The on/off key of an underwater vehicle is an acetal pin with a magnet in its tip. The magnet went in from the head end; this part shuts it in for good.

- Bore in the key: 5.03 mm diameter, with a small countersink at the mouth.
- Depth from the head's face to the magnet: 19 mm.
- The key is 7.6 mm outside, so its wall is thin and must not split.
- The magnet must not shift, and rusts if water reaches it.
- Depth 10 m, fresh and salt water.
- The head should end flush, with nothing to catch a glove.
- 5 a year.

Water at 10 m pushes on the 20 mm² bore with only 2 N, so the fit has to seal and last rather than carry load. A plain press fit does this without glue or thread.

I turn the part from acetal, like the key round it, so that both swell and shrink together. It is 19 mm long, which brings it flush with the head while its inner end holds the magnet down.

Only the outer 6 mm grips. It is 5.11 mm across, 0.08 over the bore, which is 1.6 % of the diameter, shared between the part and the key's wall. A tight fit over the full length would take three times the force to press in and would stretch the thin wall all the way down. The rest is therefore a 4.5 mm stem that drops in freely, and a 1 mm taper leads into the grip. Acetal creeps, so the fit will relax somewhat; its tightness after a season is to be tested.

CAD program (build123d, mm):

```python
"""Key stopper. Pressed in flush with the key's head, it shuts the water out; its stem, z = 0, holds the magnet down."""

from build123d import *

SWITCH_KEY_L = 36
MAGNET = (5, 10)
MAGNET_Z = 7
STOPPER_D, STOPPER_GRIP, STOPPER_STEM = 5.11, 6, 4.5


def outline(points, plane=Plane.XZ):
    """A closed outline of straight lines."""
    with BuildSketch(plane) as sketch:
        with BuildLine():
            Polyline(*points, close=True)
        make_face()
    return sketch.sketch


r, stem, top = STOPPER_D / 2, STOPPER_STEM / 2, SWITCH_KEY_L - MAGNET_Z - MAGNET[1]
with BuildPart() as stopper:
    revolve(outline([(0, 0), (stem - 0.3, 0), (stem, 0.3), (stem, top - STOPPER_GRIP - 1), (r, top - STOPPER_GRIP), (r, top), (0, top)]), Axis.Z)

result = stopper.part
```
